Design the main handle of a double grill grate, 50,000 a year. From its own grid's rear bar it joins 4.5 mm bars at 0, 198 and 396 mm, and may reach 770 mm. A shorter handle lies against it, 53 mm wide, with a tip that can come as far as 640 mm. A locking loop runs on this handle, 55 mm wide inside and 5.5 mm long; it must park beyond that tip and never come off the end. With 30 N of food in the grate, gripped round both handles at 550 mm, this one carries half of 14.8 N m; gripped alone at 655 mm, it carries 19.4 N m. It may weigh 260 g, and gets hot above the embers.

A flat U with a flared end does three jobs: it carries the grid, guides the loop and stops it. The shanks are parallel at ±25 mm, 55 mm over the wire, and stay straight to about 653 mm. There they flare at 32° to a grip 87 mm wide, which the loop cannot pass. Parked against the flare, the loop still clears the other handle's tip by more than 9 mm.

The wire is 5 mm S355, bent on a 2D bender, welded to the bars and nickel-chrome plated together with them; it weighs about 230 g. Zinc would be the wrong finish here: the shanks lie against the food above the embers, and zinc melts at 420 °C, can give off harmful fumes when overheated and dissolves in acid marinades. The loop has to be on the shanks before they are welded, so it is plated along with them. The designers of the other grid and the hinge links are asked for the same finish. Held round both handles it sees 302 MPa. Held alone by the grip it sees 790 MPa, more than twice the 355 MPa yield, and would fold, so a full grate must not be lifted that way. Wire of 6 mm would still see about 460 MPa; 7 mm would bear it, but weighs about 450 g.

The model, in FreeCAD:

```python
"""Long handle. x runs from the shanks' ends, 6 mm behind the rear bar's centre."""

from math import cos, radians, sin, tan

import FreeCAD as App
import Part
from FreeCAD import Vector

HANDLE_D = 5  # bare wire; nickel-chrome plated after welding
END_CHAMFER = 0.4
PITCH = 25
LONG_LENGTH = 700
FLARE_LENGTH = 37
FLARE_ANGLE = 32
NECK_R, GRIP_R = 15, 9

GRIP_Y = PITCH + FLARE_LENGTH * tan(radians(FLARE_ANGLE))

# Distance from each corner to the ends of its bend
NECK_T = NECK_R * tan(radians(FLARE_ANGLE / 2))
GRIP_T = GRIP_R * tan(radians((90 + FLARE_ANGLE) / 2))

NECK_X = LONG_LENGTH - FLARE_LENGTH
FLARE_X, FLARE_Y = cos(radians(FLARE_ANGLE)), sin(radians(FLARE_ANGLE))

neck_start = Vector(NECK_X - NECK_T, PITCH, 0)
neck_end = Vector(NECK_X + NECK_T * FLARE_X, PITCH + NECK_T * FLARE_Y, 0)
grip_start = Vector(LONG_LENGTH - GRIP_T * FLARE_X, GRIP_Y - GRIP_T * FLARE_Y, 0)
grip_end = Vector(LONG_LENGTH, GRIP_Y - GRIP_T, 0)

# Middle of each bend
neck_half = radians(FLARE_ANGLE / 2)
neck_mid = neck_start + Vector(NECK_R * sin(neck_half), NECK_R * (1 - cos(neck_half)), 0)
grip_half = radians((90 + FLARE_ANGLE) / 2)
grip_mid = grip_end + Vector(GRIP_R * (cos(grip_half) - 1), GRIP_R * sin(grip_half), 0)


def opposite(p):
    """The same point on the other side of the handle."""
    return Vector(p.x, -p.y, p.z)


path = Part.Wire([
    Part.LineSegment(Vector(0, PITCH, 0), neck_start).toShape(),
    Part.Arc(neck_start, neck_mid, neck_end).toShape(),
    Part.LineSegment(neck_end, grip_start).toShape(),
    Part.Arc(grip_start, grip_mid, grip_end).toShape(),
    Part.LineSegment(grip_end, opposite(grip_end)).toShape(),
    Part.Arc(opposite(grip_end), opposite(grip_mid), opposite(grip_start)).toShape(),
    Part.LineSegment(opposite(grip_start), opposite(neck_end)).toShape(),
    Part.Arc(opposite(neck_end), opposite(neck_mid), opposite(neck_start)).toShape(),
    Part.LineSegment(opposite(neck_start), Vector(0, -PITCH, 0)).toShape(),
])

profile = Part.Wire([Part.makeCircle(HANDLE_D / 2, Vector(0, PITCH, 0), Vector(1, 0, 0))])
handle = path.makePipeShell([profile], True, False)

end_edges = [
    edge
    for face in handle.Faces
    if isinstance(face.Surface, Part.Plane)
    for edge in face.Edges
]
result = handle.makeChamfer(END_CHAMFER, end_edges)
Part.show(result)
```
